This is the body of an underwater vehicle's electronics housing, under 30 bar from outside at 300 m in sea water. Two rubber-lined saddles and straps grip it at 220 mm diameter, and its end closures' shoulders are 426 mm apart; each closure has a 205.9 mm spigot, 34 mm long, which widens to 207.9 mm near the shoulder, two 3.5 mm O-rings in grooves 2.8 mm deep that start 17 and 25 mm in, and six M5 threads 8 mm in, every 60 degrees from 30. A disc of 203 mm must slide through the middle, and fitters need to get the closures off again; 30 a year.

Outside diameter and length are given, so the wall is the main choice. I bore drawn 6061-T6 tube to 204 mm, which passes the disc and leaves 8 mm. Even an endless tube of that wall would buckle only at 2 × 69,000 / 0.89 × (8/212)³ = 8 MPa, against 3.0. Hoop stress at the bore is 43 MPa, and 49 just behind the seals, where 7 mm is left.

The seal seats are 206 mm. An O-ring stands about 207.3 mm across before it is squeezed, and would be cut by the screw holes, so the first 12 mm is bored to 208 and the lead-in lies behind the holes, ending at 15 mm. The 6 mm left there still takes the countersinks, which are 3.2 mm deep.

Two notches at each end, 20 mm wide and 4 deep, let a lever start the closures out. The tube is anodised against the sea.

CAD program (FreeCAD, mm):

```python
"""Hull tube."""

import math
import FreeCAD as App
import Part
from FreeCAD import Vector

CLEAR = {3: 3.4, 4: 4.5, 5: 5.5, 6: 6.6, 8: 9, 10: 11, 12: 13.5}
SINK, SUNK = 2.24, 0.3  # ISO 10642 head as a multiple of its thread, and how far it lies below a round wall
C03 = -0.3
C05 = -0.5
HULL_R = 110
HULL_BORE = 204
HULL_L = 426
HULL_SEAT = 206
HULL_SPIGOT_L = 34
HULL_SCREWS = 6
HULL_SCREW_IN = 8
HULL_RELIEF = (1, 12, 15)
PRY_L, PRY_W = 20, 4  # two notches at each end of the tube, to lever the dome and the cap out


def polar(radius, angle):
    return radius * math.cos(math.radians(angle)), radius * math.sin(math.radians(angle))


def half_section(*corners):
    """The outline of a turned piece, as (radius, z) corners; a negative third number chamfers the corner."""
    places = [Vector(corner[0], 0, corner[1]) for corner in corners]
    points = []
    for k, corner in enumerate(corners):
        here = places[k]
        if len(corner) == 3:
            for other in (places[k - 1], places[(k + 1) % len(places)]):
                way = other - here
                points.append(here + way * (abs(corner[2]) / way.Length))
        else:
            points.append(here)
    return Part.makePolygon(points + points[:1])


def sink_d(d):
    return SINK * d + 2 * SUNK


def tube_mouth(bore, relief):
    """From the seal's seat out to the tube's end."""
    deep, wide, lead = relief
    return [(bore / 2, lead), (bore / 2 + deep, wide), (bore / 2 + deep, 0, C03)]


def both_ends(end, length):
    return half_section(*end, *[(r, length - z, *rest) for r, z, *rest in reversed(end)])


def countersunk_hole(z, angle):
    """A screw's hole and 90 degree countersink, from the hull's outside inward."""
    out = Vector(*polar(1, angle), 0)
    point = out * HULL_R + Vector(0, 0, z)
    over = 1  # the cone starts this far outside the wall
    sink_r = sink_d(5) / 2 + over
    hole = Part.makeCylinder(CLEAR[5] / 2, 10, point, -out)
    return hole.fuse(Part.makeCone(sink_r, 0, sink_r, point + out * over, -out))


def pry_slot(z):
    """A slot right across the tube, along x."""
    x = -HULL_R - 1
    y = PRY_L / 2 - PRY_W
    a, b = Vector(x, -y, z - PRY_W), Vector(x, y, z - PRY_W)
    c, d = Vector(x, y, z + PRY_W), Vector(x, -y, z + PRY_W)
    wire = Part.Wire([
        Part.LineSegment(a, b).toShape(),
        Part.Arc(b, Vector(x, PRY_L / 2, z), c).toShape(),
        Part.LineSegment(c, d).toShape(),
        Part.Arc(d, Vector(x, -PRY_L / 2, z), a).toShape(),
    ])
    return Part.Face(wire).extrude(Vector(-2 * x, 0, 0))


seat_l = HULL_SPIGOT_L + 1
profile = both_ends([(HULL_BORE / 2, seat_l + 2), (HULL_SEAT / 2, seat_l), *tube_mouth(HULL_SEAT, HULL_RELIEF), (HULL_R, 0, C05)], HULL_L)
tube = Part.makeSolid(profile.revolve(Vector(0, 0, 0), Vector(0, 0, 1), 360))

for z in (HULL_SCREW_IN, HULL_L - HULL_SCREW_IN):
    for k in range(HULL_SCREWS):
        tube = tube.cut(countersunk_hole(z, 30 + 360 * k / HULL_SCREWS))

for z in (0, HULL_L):
    tube = tube.cut(pry_slot(z))

result = tube
Part.show(result)
```
